We want a blade for a rotary slope mower that cuts a 500 mm circle. It turns at 2,800 rpm, clockwise seen from above, and must lift the grass before cutting it and blow the cuttings out.

It is clamped up against a flat hub, 60 mm across, by one M10 bolt on the axis. Two 5 mm spring pins stand down from the hub on one diameter, each 24 mm from the axis, and carry the torque. The deck's skirts are 258 mm from the axis at the nearest point, and there are 80 mm free above the blade.

Hire customers will hit stones and stumps with it. The depot regrinds or swaps it. 400 a year, plus spares.

Stones blunt a soft blade quickly, so this one is cut from 4 mm wear plate of 450 HB. It is a bar 60 mm wide with its ends on the 500 mm circle, which leaves 8 mm to the skirts.

The tips run at 73 m/s. Each half, with its wing, pulls outward with about 6.1 kN. At the bolt hole 49.5 × 4 mm of steel remain, so the stress is 31 MPa.

The leading edges are ground at 30° over the outer 110 mm, where most of the area is swept. The bevel is on top, so the edge runs at the lowest level. Behind each edge a wing is bent up by 30° to move air. The bend has a 10 mm inside radius, since plate this hard won't take a tight fold.

The pin holes lie along the bar, 5.5 mm wide. Both halves are alike, which balances the blade.

The model, in CadQuery:

```python
"""Blade."""

import math
import cadquery as cq

CUT_D = 500
BLADE_W = 60
BLADE_T = 4
EDGE_L = 110
EDGE_ANGLE = 30
WING_X, WING_W, WING_ANGLE, WING_R = (150, 230), 28, 30, 10
DRIVE_PIN_D = 5
DRIVE_PIN_R = 24


def polar(radius, angle):
    return radius * math.cos(math.radians(angle)), radius * math.sin(math.radians(angle))


def wing_section():
    """The section of the folded wing, from the middle of the blade to the trailing tip."""
    bend_y, bend_z = BLADE_W / 2, WING_R + BLADE_T  # centre of the bend
    corner = bend_y + bend_z * math.tan(math.radians(WING_ANGLE / 2))
    out, up = polar(WING_W, WING_ANGLE)
    across, rise = polar(BLADE_T, WING_ANGLE + 90)
    outer = polar(WING_R + BLADE_T, WING_ANGLE - 90)
    inner = polar(WING_R, WING_ANGLE - 90)
    return (
        cq.Workplane("YZ", origin=(WING_X[0], 0, 0))
        .moveTo(0, 0)
        .lineTo(bend_y, 0)
        .tangentArcPoint((bend_y + outer[0], bend_z + outer[1]), relative=False)
        .lineTo(corner + out, up)
        .lineTo(corner + out + across, up + rise)
        .lineTo(bend_y + inner[0], bend_z + inner[1])
        .tangentArcPoint((bend_y, BLADE_T), relative=False)
        .lineTo(0, BLADE_T)
        .close()
    )


def blade_blank():
    """The blade as cut and bent, along x: the wing at +x trails toward +y"""
    end_x = math.sqrt((CUT_D / 2) ** 2 - (BLADE_W / 2) ** 2)
    blank = (
        cq.Workplane("XY")
        .moveTo(-end_x, -BLADE_W / 2)
        .lineTo(end_x, -BLADE_W / 2)
        .threePointArc((CUT_D / 2, 0), (end_x, BLADE_W / 2))
        .lineTo(-end_x, BLADE_W / 2)
        .threePointArc((-CUT_D / 2, 0), (-end_x, -BLADE_W / 2))
        .close()
        .extrude(BLADE_T)
    )
    holes = (
        cq.Workplane("XY")
        .circle(10.5 / 2)
        .pushPoints([(-DRIVE_PIN_R, 0), (DRIVE_PIN_R, 0)])
        .circle(DRIVE_PIN_D / 2 + 0.25)
        .extrude(BLADE_T)
    )
    blank = blank.cut(holes)
    wing = wing_section().extrude(WING_X[1] - WING_X[0])
    for turn in (0, 180):
        blank = blank.union(wing.rotate((0, 0, 0), (0, 0, 1), turn))
    return blank


blade = blade_blank()
edge = (
    cq.Workplane("YZ", origin=(CUT_D / 2 - EDGE_L, 0, 0))
    .polyline([
        (-BLADE_W / 2, 0),
        (BLADE_T / math.tan(math.radians(EDGE_ANGLE)) - BLADE_W / 2, BLADE_T),
        (-BLADE_W / 2, BLADE_T),
    ])
    .close()
    .extrude(EDGE_L)
)
for turn in (0, 180):
    blade = blade.cut(edge.rotate((0, 0, 0), (0, 0, 1), turn))  # ground cutting edge

result = blade
```
